The rear and underside of a robot's 27 inch screen need a cover that comes off for service. The screen and its electronics give off 25 W; warm air can leave above, at the rear. Datum: the middle of the uprights, across and in depth, at deck level; w runs up along the screen, which leans back 8°, and v square to it, to the rear, in mm.
- Rails: rear faces at v 37, M4 threads at x ±187, w 160, 440, 768. Their spacing may be 1 mm out each way.
- Uprights: inner faces at x ±198.
- Opening above: corners at (±198, 802), (±120, 814), (±78, 797), rounded 12, 25 and 30.
- Below, the cover closes the case at w 119, forward to the screen's back at v −20.
- A small panel, 110 × 44, is screwed on at w 764 with two M2.5 screws 98 apart; a socket and its lead pass behind it.

It is seen from behind. 3,600 a year.

One sheet with one bend closes both the back and the floor, so no seam shows. 5052-H32 at 2 mm is light to handle, spreads heat and bends cleanly; a dark powder coat finishes it.

The outline follows the opening 1.5 mm inside it, so the sheet is 393 mm wide and its top edge rises and dips with the shoulder. The floor ends 0.5 mm short of the screen's back.

Air comes in through 21 slots in the floor, each 4 × 30 mm: about 2,400 mm² in all. They face down, out of a visitor's sight, and 4 mm keeps fingers out. Warm air rises behind the screen to the upper edge.

The six M4 holes are slotted by 1.2 mm each way for the rails' spacing. Behind the small panel is an 86 × 34 mm window, large enough to draw the lead out and plug it in from outside. Two M2.5 clinch nuts hold that panel, which covers the window on all sides.

The part in FreeCAD (millimetres):

```python
"""Display back."""

import math
import FreeCAD as App
import Part
from FreeCAD import Vector

SIDES = (1, -1)
INNER_X = 198
HIGH_SEAM = 770
REAR_ARCH = [(INNER_X, 802, 12), (120, 814, 25), (78, 797, 30)]
CASE_W = (119, 740)
CASE_HALF = 196.5
BACK_V = 37
BACK_T = 2
PANEL_BACK = -20
EDGE_X = 187
BACK_SCREW_W = (160, 440, 768)
HATCH_W = 764
HATCH_PITCH = 98
HATCH_WINDOW = (86, 34)
CLEAR = {2.5: 2.9, 3: 3.4, 4: 4.5, 5: 5.5, 6: 6.6, 8: 9}
CLINCH = {2.5: (4.2, 6.3, 1.5), 4: (5.4, 7.9, 2), 5: (6.4, 8.7, 2)}  # hole, body and height of a self-clinching nut
X = Vector(1, 0, 0)
Y = Vector(0, 1, 0)
Z = Vector(0, 0, 1)


def across(face, y):
    """A face drawn in x-y, stood up in the x-z plane at depth y."""
    return face.rotated(Vector(), X, 90).translated(Y * y)


def shape(corners):
    """A polygon from (x, y) or (x, y, radius) corners."""
    points = [Vector(c[0], c[1], 0) for c in corners]
    arcs, ends = [], []
    for i, corner in enumerate(corners):
        p = points[i]
        if len(corner) == 2:
            arcs.append(None)
            ends.append((p, p))
            continue
        radius = corner[2]
        u = (points[i - 1] - p).normalize()
        v = (points[(i + 1) % len(points)] - p).normalize()
        half = u.getAngle(v) / 2
        start = p + u * (radius / math.tan(half))
        end = p + v * (radius / math.tan(half))
        middle = p + (u + v).normalize() * (radius / math.sin(half) - radius)
        arcs.append(Part.Arc(start, middle, end).toShape())
        ends.append((start, end))
    edges = []
    for i, arc in enumerate(arcs):
        if arc:
            edges.append(arc)
        edges.append(Part.LineSegment(ends[i][1], ends[(i + 1) % len(ends)][0]).toShape())
    return Part.Face(Part.Wire(edges))


def both_sides(corners):
    """The corners of a right half, followed by their mirror images."""
    return corners + [(-c[0], *c[1:]) for c in reversed(corners)]


def slot(length, width):
    """A slot along x, with its overall length."""
    x, r = (length - width) / 2, width / 2
    a, b, c, d = Vector(-x, -r, 0), Vector(x, -r, 0), Vector(x, r, 0), Vector(-x, r, 0)
    edges = [
        Part.LineSegment(a, b).toShape(),
        Part.Arc(b, Vector(x + r, 0, 0), c).toShape(),
        Part.LineSegment(c, d).toShape(),
        Part.Arc(d, Vector(-x - r, 0, 0), a).toShape(),
    ]
    return Part.Face(Part.Wire(edges))


def folded(points, thickness, inside=1.0):
    """The section of a sheet bent up at a right angle, about its middle line; the inside radius is given in thicknesses."""
    (start, floor), (middle, _), (_, top) = points
    t, r = thickness / 2, inside * thickness
    return shape([
        (start, floor - t),
        (middle + t, floor - t, r + thickness),
        (middle + t, top),
        (middle - t, top),
        (middle - t, floor + t, r),
        (start, floor + t),
    ])


def arch(corners, grow, bottom=HIGH_SEAM - 20):
    """The opening under a shoulder."""
    (x, w, r), high, low = corners
    return shape(both_sides([
        (x + grow, bottom),
        (x + grow, w + grow, r + grow),
        (high[0] - 0.2 * grow, high[1] + 1.05 * grow, high[2]),
        (low[0] - 0.3 * grow, low[1] + grow, low[2]),
    ]))


BACK_SCREWS = [(s * EDGE_X, w) for s in SIDES for w in BACK_SCREW_W]
HATCH_SCREWS = [(s * HATCH_PITCH / 2, 0) for s in SIDES]

middle, floor = BACK_V + BACK_T / 2, CASE_W[0] + BACK_T / 2
section = folded([(PANEL_BACK + 0.5, floor), (middle, floor), (middle, 830)], BACK_T)
section = section.rotated(Vector(), Vector(1, 1, 1), 120)  # x-y to y-z
sheet = section.translated(X * -INNER_X).extrude(X * (2 * INNER_X))
outline = across(arch(REAR_ARCH, CASE_HALF - INNER_X, 100), -50).extrude(Y * 100)
part = sheet.common(outline)

cuts = []
screw_slot = across(slot(CLEAR[4] + 2 * 1.2, CLEAR[4]), BACK_V).extrude(Y * BACK_T)
for x, z in BACK_SCREWS:
    cuts.append(screw_slot.translated(Vector(x, 0, z)))

w, h = HATCH_WINDOW[0] / 2, HATCH_WINDOW[1] / 2
window = shape([(-w, HATCH_W - h, 4), (w, HATCH_W - h, 4), (w, HATCH_W + h, 4), (-w, HATCH_W + h, 4)])
cuts.append(across(window, BACK_V).extrude(Y * BACK_T))
for x, _ in HATCH_SCREWS:
    cuts.append(Part.makeCylinder(CLINCH[2.5][0] / 2, BACK_T, Vector(x, BACK_V, HATCH_W), Y))

vent = slot(30, 4).rotated(Vector(), Z, 90).extrude(Z * BACK_T)
for k in range(-10, 11):  # cooling air comes in below and leaves at the rear shoulder
    cuts.append(vent.translated(Vector(14 * k, 8, CASE_W[0])))

result = part.cut(cuts).removeSplitter()
Part.show(result)
```
